A drone's battery drops in from above as a closed cassette of 14 kg. Please design its four-sided body. Flat plates close both ends; the upper one is sealed there and also bears the lid with the carrying handle.

Datum: the centre of the lower end.
- Pack inside: 228 x 101 x 303 mm, its four upright edges bevelled by 6 mm.
- Guide rails: 16 mm wide, centred 30 mm aft, with faces 118.5 mm to each side. The walls behind them are at 125 mm.
- Lock: a sprung 6 mm pin from the left, 29 mm ahead and 167 mm up. It reaches to 119 mm from the middle and draws back 6 mm. The falling cassette must push it back by itself. The beam that holds it is at 128 mm.
- Free room: 67 mm ahead and 65 mm aft.

The cassette is dropped, scraped and sprayed. We make 300 a year.

The body has the same section from end to end, so it is extruded in 6063 and cut to 304.5 mm. It measures 236 x 124 mm with 2.8 mm walls, and powder coating protects it.

The section includes all the guides. On each side two ribs, 5 mm high, leave a groove of 16.8 mm for the 16 mm rail. On the left a land, 14 mm wide, stands out by 6 mm to meet the lock pin.

Machining adds the rest. The land's lowest 22 mm are cut to a ramp of 15 degrees, which pushes the pin back. Its 7.5 mm hole is 5.6 mm deep and stays blind, so no water enters.

The corners are filled in and take M4 threads at both ends. Four more ports, 70 mm to each side of the middle, take extra lid screws, since the long sides would otherwise gape. The front has ten low ribs.

CAD program (FreeCAD, mm):

```python
"""Battery sleeve. The origin is at half its height, 152.25 mm above the brief's datum; x points left, y aft and z up.
BATTERY_Y, BATTERY_Z, RAIL_Y and LOCK are places in the aircraft."""

import math
import FreeCAD as App
import Part
from FreeCAD import Vector

BATTERY_Y, BATTERY_Z, BATTERY_W, BATTERY_D, BATTERY_H, BATTERY_WALL = -126, 358, 236, 124, 304.5, 2.8
BATTERY_BASE_T, BATTERY_CORNER, BATTERY_SCREW = 3, 13, (112.5, 56.5)
LID_SCREW_X = 70
LID_PORT_R = 5.5
BATTERY_RIBS, BATTERY_RIB_PITCH, BATTERY_RIB_W, BATTERY_RIB_H = 10, 22, 12, 2.8
RAIL_Y = -96
RAIL_W = 16
LOCK = (-155, 528)
LOCK_HOLE = 7.5
LOCK_LAND = (6, 14)
LOCK_RAMP = 22
UP = Vector(0, 0, 1)
RIGHT = Vector(1, 0, 0)
SIDES = (-1, 1)
SCREW_D, SCREW_PITCH, SCREW_DEPTH = 4, 0.7, 12


def corners(x, y):
    return [(i * x, j * y) for i in SIDES for j in SIDES]


def whole(half):
    return [*half, *((-x, y, r) for x, y, r in reversed(half))]


def hole(d, depth, point, out):
    """A cutter for a blind hole; out: the face's normal."""
    return Part.makeCylinder(d / 2, depth + 0.5, point + out * 0.5, out * -1)


def tapped(point, out):
    """The thread's full diameter, and the tapping drill that goes deeper."""
    return [hole(SCREW_D, SCREW_DEPTH, point, out),
            hole(SCREW_D - SCREW_PITCH, SCREW_DEPTH + 2.5 * SCREW_PITCH, point, out)]


def outline(points, z):
    """A closed wire; the third number rounds that corner."""
    places = [Vector(x, y, z) for x, y, r in points]
    bends = []
    for i, (x, y, r) in enumerate(points):
        p = places[i]
        if r == 0:
            bends.append((p, None, p))
            continue
        u = (places[i - 1] - p).normalize()
        v = (places[(i + 1) % len(places)] - p).normalize()
        half = u.getAngle(v) / 2
        setback = r / math.tan(half)
        middle = p + (u + v).normalize() * (r / math.sin(half) - r)
        bends.append((p + u * setback, middle, p + v * setback))
    edges = []
    last = bends[-1][2]
    for start, middle, end in bends:
        if last.distanceToPoint(start) > 1e-6:
            edges.append(Part.LineSegment(last, start).toShape())
        if middle is not None:
            edges.append(Part.Arc(start, middle, end).toShape())
        last = end
    return Part.Wire(edges)


w, d, foot = BATTERY_W / 2, BATTERY_D / 2, -BATTERY_H / 2
rail, lock = RAIL_Y - BATTERY_Y, LOCK[0] - BATTERY_Y


def battery_room():
    a, b, c = w - BATTERY_WALL, d - BATTERY_WALL, BATTERY_CORNER
    # ports for the lid's screws
    x, port, r = LID_SCREW_X, LID_PORT_R, 3
    inner = b - (2 * port - BATTERY_WALL)
    quarter = [(x - port + r, -b, 0), (x - port, -b, r), (x - port, -inner, r),
               (x + port, -inner, r), (x + port, -b, r), (x + port - r, -b, 0),
               (a - c, -b, 3), (a, c - b, 3)]
    return outline(whole(quarter + [(x, -y, r) for x, y, r in reversed(quarter)]), foot)


def battery_outside():
    points = []
    base = (BATTERY_RIB_W + 3) / 2
    crest = base - BATTERY_RIB_H / math.tan(math.radians(60))
    for i in range(BATTERY_RIBS):
        x = (i - (BATTERY_RIBS - 1) / 2) * BATTERY_RIB_PITCH
        points += [(x - base, -d, 0), (x - crest, -d - BATTERY_RIB_H, 0),
                   (x + crest, -d - BATTERY_RIB_H, 0), (x + base, -d, 0)]

    rails = []  # each rail runs between two ribs
    for side in SIDES:
        y = rail + side * (RAIL_W / 2 + 1.9)
        rails += [(w, y - 1.5, 0), (w + 5, y - 1.5, 1), (w + 5, y + 1.5, 1), (w, y + 1.5, 0)]

    # land for the locking pin
    out, half = w + LOCK_LAND[0], LOCK_LAND[1] / 2
    land = [(w, lock - half, 0), (out, lock - half, 1.5), (out, lock + half, 1.5), (w, lock + half, 0)]

    points += [(w, -d, 4), *land, *rails, (w, d, 4)]
    points += [(-w, d, 4), *((-x, y, r) for x, y, r in reversed(rails)), (-w, -d, 4)]
    return outline(points, foot)


section = Part.makeFace([battery_outside(), battery_room()], "Part::FaceMakerBullseye")
sleeve = section.extrude(UP * BATTERY_H)

LID_SCREWS = corners(*BATTERY_SCREW) + corners(LID_SCREW_X, BATTERY_SCREW[1])
holes = []
for s, points in zip(SIDES, (corners(*BATTERY_SCREW), LID_SCREWS)):
    for x, y in points:
        holes += tapped(Vector(x, y, s * BATTERY_H / 2), UP * s)

lock_z = LOCK[1] - (BATTERY_Z + BATTERY_BASE_T + BATTERY_H / 2)
holes.append(hole(LOCK_HOLE, LOCK_LAND[0] - 0.4, Vector(w + LOCK_LAND[0], lock, lock_z), RIGHT))
sleeve = sleeve.cut(holes)

y = lock - LOCK_LAND[1]
ramp = Part.makePolygon([Vector(w, y, foot), Vector(w + LOCK_LAND[0], y, foot),
                         Vector(w + LOCK_LAND[0], y, foot + LOCK_RAMP), Vector(w, y, foot)])
sleeve = sleeve.cut(Part.Face(ramp).extrude(Vector(0, 2 * LOCK_LAND[1], 0)))

result = sleeve
Part.show(result)
```
